Please design the shaft of a 10 W fan motor, 100,000 a year. Distances are from the middle of the rotor, positive toward the fan.

- Rotor: steel sheets with a 3.00 mm bore, from -6 to +6, fixed by pressing.
- Bearings: oil-filled bronze sleeves, bore 3.00 mm, 5 mm long, centred at -19.15 and +19.15. Running clearance should be 0.01 to 0.05 mm.
- Rear housing: closed at -22.6. The shaft floats 0.15 mm each way.
- Fan: a hub gripping by friction from +27 to +31.5 in a 2.9 mm bore; the shaft's end should be flush with the hub's face at +40.

Running torque is 3.5 N mm at 2,500 rpm. If the fan is forced round by hand, the hub slips at about 70 N mm. Condensate reaches the fan end, and the sleeves must last ten years without oiling.

Wet at one end and running in bronze at two places, the shaft wants to be both rustproof and hard: stainless steel 420, hardened and then ground.

The journals are 2.98 mm, 0.02 mm under the sleeves' bore. The same diameter runs out to the fan end, where it is 0.08 mm over the hub's bore. Only the middle 12 mm is knurled, to 3.08 mm over the crests. The plain part slides through the rotor first, and the knurl then bites; it never passes a sleeve.

Strength is no issue: at 70 N mm the plain shaft sees 16 x 70 / (3.14 x 2.98³) = 13 MPa.

It runs from -22 to +40, 62 mm in all, and keeps 0.45 mm from the closed housing at full float. Both ends have 0.3 mm chamfers, so they enter sleeves and hub without scraping.

CAD program (CadQuery, mm):

```python
"""Shaft. Knurled under the rotor only; the rest is ground, and passes the sleeves without marking them."""

import cadquery as cq

HUB_TOP = 40
SHEET_T, SHEETS = 0.5, 24
STACK = SHEETS * SHEET_T
FACE = STACK / 2
SHAFT_D, RUN_PLAY, KNURL_D, SHAFT_END, SHAFT_CHAMFER = 3, 0.02, 3.08, -22, 0.3  # the knurl is measured over its crests

r, c = (SHAFT_D - RUN_PLAY) / 2, SHAFT_CHAMFER

result = (
    cq.Workplane("XZ")
    .polyline([
        (0, SHAFT_END), (r - c, SHAFT_END), (r, SHAFT_END + c), (r, -FACE - c), (KNURL_D / 2, -FACE),
        (KNURL_D / 2, FACE), (r, FACE + c), (r, HUB_TOP - c), (r - c, HUB_TOP), (0, HUB_TOP),
    ])
    .close()
    .revolve(360, (0, 0, 0), (0, 1, 0))
)
```
